Toxic, oxidising etch gas such as NF3 has to travel from a manifold inside a ventilated gas box to a fitting just outside its front wall, through a welded line with no joints inside the box; 60 such lines are needed a year. With the datum at the floor of the manifold's socket, which is 4 mm deep, 6.4 mm wide, opens toward -x and leads to a 4.6 mm bore, the line must end at (-45, -54, 68) mm, pointing toward -y, where a weld gland is joined end to end. On the way it passes the wall at y = -22 to -23 through an 18 mm hole centred on the line's end, and air must be able to flow in round it.

The gas must meet a smooth bore, and the orbital welding head needs straight tube at both ends. I bend the line from 316L tube, 6.35 x 0.9 mm, which fits the socket. Its bore of 4.55 mm continues the manifold's 4.6 mm almost without a step.

- **Route:** 45 mm out of the socket, 68 mm up, then 54 mm forward through the wall. Two right-angle bends are the fewest that join these two directions at different heights.
- **Bend radius:** 13 mm on the centre line, about twice the diameter. It leaves straight ends of 32 and 41 mm for welding.
- **Wall hole:** the tube runs through its middle with almost 6 mm free all round. The box's suction draws air inward there, so a leak inside the box stays inside. It does not catch a leak at the gland's weld, 31 mm outside the wall: that weld must pass a helium leak test before gas is let in.

CAD program (build123d, mm):

```python
"""Source gas tube, in the machine's coordinates: the floor of the manifold's socket, the brief's datum, is at (-425, 1269.2, 1031.2)."""

from build123d import *

T = 1.5  # all panel sheet; the inside bend radius is one thickness
DECK = 710
FRAME_X = 545
LOCK_H = 120
LID_T = 25
ISO_BODY_H = 70
SOURCE_L = 158
GAS_X = (-FRAME_X, -125)
GAS_FRONT = 1246
GAS_TOP = 1320
STRIP_W = 84
GAS_DOOR_X = (GAS_X[0] + STRIP_W + 3, GAS_X[1] - 12)
FLOW_L = 124
FLOW_AXIS = 12.7
GAS_VALVE_L = 50
INLET_L = 30
STUB_L = 24
GAS_RAIL_T = 6
GASKET_T = 0.7
VALVE_SPAN = GAS_VALVE_L + 2 * GASKET_T
STICK_PITCH, STICK_COUNT, STICK_MIDDLE = 35, 8, sum(GAS_DOOR_X) / 2
FLOW_PLATE_T = 3
STICK_Y = GAS_FRONT + T + GAS_RAIL_T + FLOW_PLATE_T + FLOW_AXIS
GAS_INLETS = [(STICK_MIDDLE + STICK_PITCH * (k - (STICK_COUNT - 1) / 2), STICK_Y) for k in range(STICK_COUNT)]
FLOW_Z = GAS_TOP - INLET_L - VALVE_SPAN - FLOW_L / 2
MANIFOLD_Z = -FLOW_L / 2 - VALVE_SPAN - STUB_L - 8
ELBOW_AXIS = 12
GAS_TUBE, GAS_BEND = (6.35, 0.9), 13
MANIFOLD_LEVEL, SOURCE_GAS = FLOW_Z + MANIFOLD_Z, (-470, 1215, DECK + LOCK_H + LID_T + ISO_BODY_H + SOURCE_L + 4 + ELBOW_AXIS)
CUT = Mode.SUBTRACT


def pipe(corners, d, wall, radius):
    with BuildLine() as path:
        FilletPolyline(*corners, radius=radius)
    with BuildSketch(Plane(corners[0], z_dir=Vector(corners[1]) - Vector(corners[0]))) as section:
        Circle(d / 2)
        Circle(d / 2 - wall, mode=CUT)
    sweep(section.sketch, path.wire())
    return path.wire()


SOURCE_GAS_WAY = [(GAS_INLETS[0][0] - 5, STICK_Y, MANIFOLD_LEVEL), (SOURCE_GAS[0], STICK_Y, MANIFOLD_LEVEL), (SOURCE_GAS[0], STICK_Y, SOURCE_GAS[2]), SOURCE_GAS]
corners = SOURCE_GAS_WAY

with BuildPart() as part:
    pipe(corners, *GAS_TUBE, GAS_BEND)

result = part.part
```
